When a telescopic leg strut reaches full length, the foot of its thumb tab runs to the end of a slot in the tube. I need a soft stop there.

Measure up from the tube's end and out from the strut's axis. The slot is 5 mm wide with a round end, whose lowest point is 6 mm up. The tube's wall lies from 7.8 to 9 mm out, and the slider's face at 5.5 mm. The foot is 4.7 mm wide, reaches in to the slider, and must stop with its underside 8.5 mm up. The tab's body passes 10.5 mm out. A felt wiper fills the space below the tube's end.

The slider and cuff weigh about 0.2 kg and arrive at up to 0.5 m/s. Rain and grit get in. 4,000 a year.

The blow is small: 0.2 kg at 0.5 m/s is 0.025 J. If the stop gives 0.5 mm, the force averages 50 N, about 3 MPa over the 4.7 × 3.5 mm where the foot lands. Under the head only the edge of the wall carries it, 5 × 1.2 mm, at about 8 MPa. TPU takes that again and again, and it can be moulded to the slot's shape.

The head fills the slot's round end up to 8.5 mm, so the foot meets a flat face and never the aluminium edge. It stands 0.4 mm proud of the tube, well under the tab.

Adhesive alone would be loaded in peel. A tail as wide as the slot therefore runs down behind the wall, to 0.5 mm above the tube's end. It is 1.9 mm thick and stays 0.4 mm off the slider. The wall holds it from outside, and the adhesive only keeps it from shifting. The gate is on the tail, where no foot lands.

The part in build123d (millimetres):

```python
"""Slot buffer. Ends the outward stroke under the thumb tab's foot. It fills the slot's end, and its tail hooks behind the tube's wall. The origin is on the strut's axis, 222 mm above the tube's end; z points up and x out through the slot"""

import math
from build123d import *

SLIDE_IN, SLIDE_OUT = 116, 36
TUBE = (18, 22, 3)
TUBE_WALL = 1.2
SLIDER = (11, 15, 2.5)
SLOT_BUFFER_L, SLOT_BUFFER_TAIL = 2.5, 5.5
TAB_Z = -186
TAB_FOOT = 5
TAB_SCREW = 11
SLOT_W = 5


def legs(corners):
    """Each corner, its radius, and the directions to the corners before and after it."""
    points = [Vector(c[0], c[1]) for c in corners]
    return [(p, c[2] if len(c) > 2 else 0, (points[k - 1] - p).normalized(), (points[(k + 1) % len(points)] - p).normalized()) for k, (p, c) in enumerate(zip(points, corners))]


def outline(corners):
    """The face inside straight edges with rounded corners."""
    edges, ends = [], []
    for p, radius, back, on in legs(corners):
        half = math.radians(back.get_angle(on)) / 2
        ends.append([p + way * (radius / math.tan(half)) for way in (back, on)])
        if radius:
            edges.append(Edge.make_three_point_arc(ends[-1][0], p + (back + on).normalized() * (radius / math.sin(half) - radius), ends[-1][1]))
    edges += [Edge.make_line(a[1], b[0]) for a, b in zip(ends, ends[1:] + ends[:1]) if (a[1] - b[0]).length > 1e-6]
    face = Face(Wire(edges))
    return face if face.normal_at().Z > 0 else -face


def prism(corners, z0, z1, draft=0, plane=Plane.XY):
    """An outline at z0, drawn to z1 and narrowing by its draft."""
    face, way = Pos(0, 0, z0) * outline(corners), (0, 0, z1 - z0)
    return plane.location * (Solid.extrude_taper(face if z1 > z0 else -face, way, draft) if draft else Solid.extrude(face, way))


def along_x(corners, x0, x1, draft=0):
    return prism(corners, x0, x1, draft, Plane.YZ)


SLOT_ENDS = TAB_Z + TAB_SCREW + TAB_FOOT / 2 + SLIDE_IN + 3, TAB_Z + TAB_SCREW - TAB_FOOT / 2 - SLIDE_OUT - SLOT_BUFFER_L

w, end, inside = SLOT_W / 2, SLOT_ENDS[1], SLIDER[0] / 2 + 0.4
top = [(w, end + SLOT_BUFFER_L), (-w, end + SLOT_BUFFER_L)]
with BuildPart() as buffer:
    add(along_x([(-w, end, w), (w, end, w), *top], inside, TUBE[0] / 2 + 0.4, 0.5))
    add(along_x([(-w, end - SLOT_BUFFER_TAIL, 0.5), (w, end - SLOT_BUFFER_TAIL, 0.5), *top], inside, TUBE[0] / 2 - TUBE_WALL, 0.5))

result = buffer.part
```
